The lower body of a 1.4 kg camera quadcopter joins four arms, a camera gimbal and a battery. x runs aft, y sideways, z up.

- A top cover meets it at z = 92.
- Each arm brings a level tongue 2 mm thick, underside at z = 83.2, held at two points 15 mm apart across the arm. Their midpoints are (-55.4, ±48.6) in front and (72.2, ±51.2) behind. A strap 1.21 mm thick lies on the rear tongues, held at (78.8, ±47.5). Full thrust puts 42 N sideways on each point.
- The battery, 58 mm wide, slides in from the tail between z = 33 and 77. A latch 12 mm wide on each flank, at z = 55, stands out 3.2 mm where it passes the tail wall; behind the wall its barb stands out 4.6 mm.
- The gimbal hangs on four rubber mounts with 4 mm necks at (-52, ±17) and (-21, ±20). Its 24 mm motor passes through at (-34, 0).
- A heat-spreading plate closes the belly at z = 8. Landing legs screw in at x = 10 and 113, y = ±27. A battery tray screws on above them, at z = 29.2.
- A circuit board rests at z = 88.5, screwed down at (-9, ±28) and (62, ±44).
- Cameras on both sides need 8 mm cable holes at x = 40, z = 44, which their pods cover. A nose grille 59.3 mm wide reaches down to z = 86.55.
- Air passes through vents in the tail, with a water-repellent mesh behind them. Foam behind the tail wall wipes the battery.
- Rain and sun, IP54.
- 4,000 a year.

Sun, rain and many fixing points in one light body suggest moulded ASA with 1.2 mm walls.

A deep tub 76 mm wide holds the battery, with an X-shaped deck on top that reaches to the arm roots. The tub leans 1.5° and the deck's edges 14°, so both leave the mould. Only the tail opening with its vents and the side cable holes need slides.

Each arm point is a hollow pilot 4.46 mm across, with a 2.6 mm hole for its screw. Its 10.3 mm² section carries 42 N at 4 MPa. The pilot takes the side load, so the screw only has to clamp.

A lip inside the seam locates the cover and gives sealant a bed. Posts rise from the floor at the legs and under the circuit board. A large window in the floor lets the belly plate's electronics stand inside the tub. The battery opening has 0.4 mm of clearance, and a deeper slot on each side for the latch.

The gimbal's hole is 28 mm wide, which leaves 2 mm open all round its motor. Spray and dust can reach the circuit board through an open ring, and the body alone misses IP54. I therefore ask the gimbal's designer for a thin silicone bellows 36 mm across, which closes the ring from the floor up to the gimbal's mounting plate 7.3 mm above. A collar round the hole, 30.4 mm across and 1.5 mm high, centres its foot, which is bedded in silicone. The bellows is slit on its aft side, so that the gimbal's wiring can be laid in; silicone then closes the slit round the motor's own lead. Soft silicone also fills the plate's cable slot aft of the motor, and the lower end of the motor's hollow shaft round its wires. Between these two fillings the wires stay free, since they twist as the motor turns. IP54 depends on the bellows and on every one of these seals. The model below has only the collar, so IP54 is missed until all the rest is in place.

The part in build123d (millimetres):

```python
"""Hull."""

from functools import cache
from math import atan2, cos, degrees, radians, sin, tan
from build123d import *

LEGS_X = (10, 113)
LEGS_Y = 27
MOTOR_X, MOTOR_Y = 145.7, 180
WALL = 1.2
DECK_Z, DECK_H, DECK_LEAN, DECK_EDGE = 92, 10, 14, 5  # the seam between hull and cover, and the section above and below it
NOSE_X, TAIL_X, DECK_Y = -71, 134, 41
TUB_X, TUB_Y, TUB_Z, TUB_DRAFT = (-3, 126), 38, 8, 1.5
ARM_FROM = {"front": -22, "rear": 43}  # where each arm's line crosses the middle of the body
ROOT = 66
ROOT_W = 40
ROOT_LEAN = 1
ROOT_SCREW = (59, 7.5)  # along and across the arm's line
PAN_X = -34
GIMBAL_D = 24
DAMPERS = [(x, side * y) for x, y in ((-52, 17), (-21, 20)) for side in (-1, 1)]
LEGS = [(x, side * LEGS_Y) for x in LEGS_X for side in (-1, 1)]
POWER_Z = 88.5
POWER_HOLES = [(x, side * y) for x, y in ((-9, 28), (62, 44)) for side in (-1, 1)]
BATTERY_Y = 29
BATTERY_Z = (33, 77)
SIDE_POD_X, SIDE_POD_Z = 40, 53
ADD, CUT, KEEP = Mode.ADD, Mode.SUBTRACT, Mode.INTERSECT
X, Y, Z = Vector(1, 0, 0), Vector(0, 1, 0), Vector(0, 0, 1)


def slope(angle):
    return tan(radians(angle))


def rect(x, y, r=0):
    """Corners of a rectangle; a single number is a half size."""
    (x0, x1), (y0, y1) = (v if isinstance(v, tuple) else (-v, v) for v in (x, y))
    return [(x0, y0, r), (x1, y0, r), (x1, y1, r), (x0, y1, r)]


def both_sides(half, across=1):
    """The corners, and their mirror images in the first (0) or second (1) coordinate."""
    return [*half, *(tuple(-v if i == across else v for i, v in enumerate(p)) for p in reversed(half))]


def outline(corners, inset=0):
    """A sketch through corners (u, v) or (u, v, radius), moved inward by inset."""
    spots = [Vector(c[0], c[1]) for c in corners]
    hand = 1 if sum(a.cross(b).Z for a, b in zip(spots, spots[1:] + spots[:1])) > 0 else -1
    turns = []
    for k, spot in enumerate(spots):
        come, go = (spot - spots[k - 1]).normalized(), (spots[(k + 1) % len(spots)] - spot).normalized()
        bend = atan2(come.cross(go).Z, come.dot(go))
        spot += Z.cross(come + go).normalized() * (hand * inset / cos(bend / 2))
        if len(corners[k]) < 3 or not corners[k][2]:
            turns.append([spot])
            continue
        r = max(corners[k][2] - inset * (1 if bend * hand > 0 else -1), 0.2)
        reach = r * abs(tan(bend / 2))
        turns.append([spot - come * reach, spot + (go - come).normalized() * (r / cos(bend / 2) - r), spot + go * reach])
    edges = []
    for turn, following in zip(turns, turns[1:] + turns[:1]):
        if len(turn) == 3:
            edges.append(Edge.make_three_point_arc(*turn))
        if (following[0] - turn[-1]).length > 1e-6:
            edges.append(Edge.make_line(turn[-1], following[0]))
    return Face(Wire(edges))


def prism(corners, axis, start, end, draft=0, inset=0, mode=ADD):
    """An outline drawn out along an axis, narrowing by the draft. It lies in (y, z) for "x", (x, z) for "y" and (x, y) for "z"."""
    plane, way = {"x": (Plane.YZ, X), "y": (Plane.XZ, Y), "z": (Plane.XY, Z)}[axis]
    first = Pos(way * start) * (plane * outline(corners, inset))
    if not draft:
        return extrude(first, end - start, dir=way, mode=mode)
    last = Pos(way * end) * (plane * outline(corners, inset + abs(end - start) * slope(draft)))
    return loft([first, last], ruled=True, mode=mode)


def crowned(corners, start, end, draft, edge, inset=0):
    """A drafted prism along z with a rounded far edge: the wall's section is swept round the outline."""
    way = Z if end > start else -Z
    high, lean = abs(end - start), radians(draft)
    top = (high - edge) * tan(lean) + edge / cos(lean)
    base = Pos(Z * start) * outline(corners, inset)
    faces = [base, Pos(Z * end) * outline(corners, inset + top)]
    for rail in base.edges():
        foot, inward = rail @ 0, Z.cross(rail % 0)
        inward *= 1 if base.is_inside(foot + inward * 0.1) else -1
        arc = [foot + inward * (top - edge * cos(a)) + way * (high - edge + edge * sin(a)) for a in (lean, radians(55), radians(90))]
        for line in (Edge.make_line(foot, arc[0]), Edge.make_three_point_arc(*arc)):
            if rail.geom_type == GeomType.LINE:
                faces.append(Face.extrude(line, rail @ 1 - foot))
            else:
                faces.append(Face.revolve(line, degrees(rail.length / rail.radius), Axis(rail.arc_center, (foot - rail.arc_center).cross(rail % 0))))
    return add(Solid(Shell(faces)).fix())


def block(x, y, z, r=0, draft=0, mode=ADD):
    return prism(rect(x, y, r), "z", *z, draft=draft, mode=mode)


def pegs(spots, way, d, length, draft=0, mode=ADD):
    """Round bosses from each spot, narrowing by the draft."""
    with Locations(*(Plane(Vector(spot), z_dir=way) for spot in spots)):
        foot = (Align.CENTER, Align.CENTER, Align.MIN)
        if draft:
            return Cone(d / 2, d / 2 - length * slope(draft), length, align=foot, mode=mode)
        return Cylinder(d / 2, length, align=foot, mode=mode)


def holes(spots, way, d, depth, draft=0):
    return pegs(spots, way, d, depth, draft, CUT)


def at_z(spots, z):
    return [(x, y, z) for x, y in spots]


ARMS = [("front", 1), ("front", -1), ("rear", 1), ("rear", -1)]


def arm_run(end):
    """From where the arm's line crosses the body to the motor, along x."""
    return (MOTOR_X if end == "rear" else -MOTOR_X) - ARM_FROM[end]


def arm_line(end, side):
    """x runs level along the arm, from the middle of the body."""
    return Pos(ARM_FROM[end], 0, 0) * Rot(0, 0, degrees(atan2(side * MOTOR_Y, arm_run(end))))


def on_arm(end, side, along, across):
    return tuple((arm_line(end, side) * Pos(along, across)).position)[:2]


ROOT_SCREWS = [on_arm(end, side, ROOT_SCREW[0], way * ROOT_SCREW[1]) for end, side in ARMS for way in (-1, 1)]
TIE_T, TIED = 1.21, [spot for spot in ROOT_SCREWS if spot[0] > 70]  # a strap joins the rear arms across the battery bay
ROOT_PILOT_D = 4.5
ROOT_PLAY = 0.04
LAP_W, LAP_H, LAP_PLAY = 1.1, 1.2, 0.05  # a lip inside the seam locates the cover, which is bedded on it in sealant that stays soft
GRILLE_Y, GRILLE_Z = 30, (DECK_Z - 5.5, DECK_Z + 5.5)


def clamp_z(spot):
    """Where a boss of the cover ends."""
    return TONGUE_Z[1] + TIE_T * (spot in TIED)


def deck_plan():
    """An X, with stubs that run on past the arm roots."""
    half, stub = ROOT_W / 2, ROOT + 16
    return both_sides([(NOSE_X, on_arm("front", 1, 57.4, half)[1], 6), (*on_arm("front", 1, stub, half), 10), (*on_arm("front", 1, stub, -half), 10), (*on_arm("front", 1, 36, -half), 9),
                       (*on_arm("rear", 1, 36, half), 9), (*on_arm("rear", 1, stub, half), 10), (*on_arm("rear", 1, stub, -half), 10), (*on_arm("rear", 1, 58.6, -half), 8), (TAIL_X, DECK_Y, 16)])


@cache
def deck_body(way, inset):
    """The upper body above (1) or below (-1) its seam."""
    with BuildPart() as deck:
        crowned(deck_plan(), DECK_Z - way, DECK_Z + way * (DECK_H - inset), DECK_LEAN, DECK_EDGE - inset, inset - slope(DECK_LEAN))
    return deck.part


@cache
def past_roots():
    """What lies beyond the face of each arm root."""
    with BuildPart() as beyond:
        for end, side in ARMS:
            with Locations(arm_line(end, side) * Pos(ROOT, 0, DECK_Z) * Rot(0, ROOT_LEAN, 0)):
                Box(30, ROOT_W + 4, 40, align=(Align.MIN, Align.CENTER, Align.CENTER))
    return beyond.part


@cache
def hull_body(inset):
    with BuildPart() as body:
        crowned(rect(TUB_X, TUB_Y, 6), DECK_Z - 2, TUB_Z + inset, TUB_DRAFT, 3 - inset, inset)
        add(deck_body(-1, inset))
    return body.part


LATCH_Z, LATCH_W = sum(BATTERY_Z) / 2, 12
BAY = [(y, LATCH_Z + z, r) for y, z, r in both_sides(both_sides([(BATTERY_Y + 0.4, LATCH_Z - BATTERY_Z[0] + 0.4, 0.8), (BATTERY_Y + 0.4, LATCH_W / 2 + 0.6, 0), (BATTERY_Y + 3.4, LATCH_W / 2 + 0.6, 0)]), 0)]
TAIL_VENTS = [rect((y - 1.2, y + 1.2), (14, 28), 1) for y in range(-16, 17, 4)]
SIDE_HOLE = (SIDE_POD_X, SIDE_POD_Z - 9)
TRAY_Z = BATTERY_Z[0] - 3.8
TONGUE_Z = (DECK_Z - DECK_H + WALL, DECK_Z - DECK_H + WALL + 2)

floor = DECK_Z - DECK_H
with BuildPart() as lap:
    prism(deck_plan(), "z", DECK_Z - 6, DECK_Z, inset=WALL + LAP_PLAY - 0.3)
    add(hull_body(WALL / 2), mode=KEEP)
    prism(deck_plan(), "z", DECK_Z, DECK_Z + LAP_H, draft=DECK_LEAN, inset=WALL + LAP_PLAY)
    prism(deck_plan(), "z", DECK_Z + LAP_H, floor, draft=1, inset=WALL + LAP_W, mode=CUT)
    block((NOSE_X - 2, NOSE_X + 8), GRILLE_Y + 1, (floor, DECK_Z + LAP_H), draft=-1, mode=CUT)
with BuildPart() as hull:
    add(hull_body(0))
    split(bisect_by=Plane.XY.offset(DECK_Z), keep=Keep.BOTTOM)
    add(hull_body(WALL), mode=CUT)
    add(lap.part)
    add(past_roots(), mode=CUT)
    block((NOSE_X - 2, NOSE_X + 4), GRILLE_Y, (DECK_Z, GRILLE_Z[0]), draft=3, mode=CUT)
    pegs([(PAN_X, 0, floor + 0.6)], Z, GIMBAL_D + 4 + 2 * WALL, WALL + 0.9, 1)  # a collar that centres the gimbal's bellows
    holes([(PAN_X, 0, floor - 1)], Z, GIMBAL_D + 4, 5)
    holes(at_z(DAMPERS, floor - 1), Z, 4, 3)
    for spot in ROOT_SCREWS:
        pegs([(*spot, floor + WALL)], Z, ROOT_PILOT_D - ROOT_PLAY, clamp_z(spot) - 0.5 - floor - WALL)
        pegs([(*spot, clamp_z(spot) - 0.5)], Z, ROOT_PILOT_D - ROOT_PLAY, 0.3, 35)  # lead-in
    holes(at_z(ROOT_SCREWS, floor - 1), Z, 2.6, 6)
    pegs(at_z(POWER_HOLES, floor + 0.6), Z, 4.8, POWER_Z - floor - 0.6, 1)
    holes(at_z(POWER_HOLES, POWER_Z), -Z, 1.75, 5.5, 0.5)
    prism(both_sides([(5, 19, 2), (15, 19, 1), (15, 27, 1), (108, 27, 1), (108, 19, 1), (118, 19, 2)]), "z", TUB_Z - 1, TUB_Z + 2, mode=CUT)
    pegs(at_z(LEGS, TUB_Z + 0.6), Z, 5.2, TRAY_Z - TUB_Z - 0.6, 0.6)
    holes(at_z(LEGS, TUB_Z), Z, 1.75, 11, 0.5)
    holes(at_z(LEGS, TRAY_Z), -Z, 1.75, 11, 0.5)
    for window in (BAY, *TAIL_VENTS):
        prism(window, "x", TUB_X[1] - 4, TUB_X[1] + 1, mode=CUT)
    holes([(SIDE_HOLE[0], -50, SIDE_HOLE[1])], Y, 8, 100)

result = hull.part
```
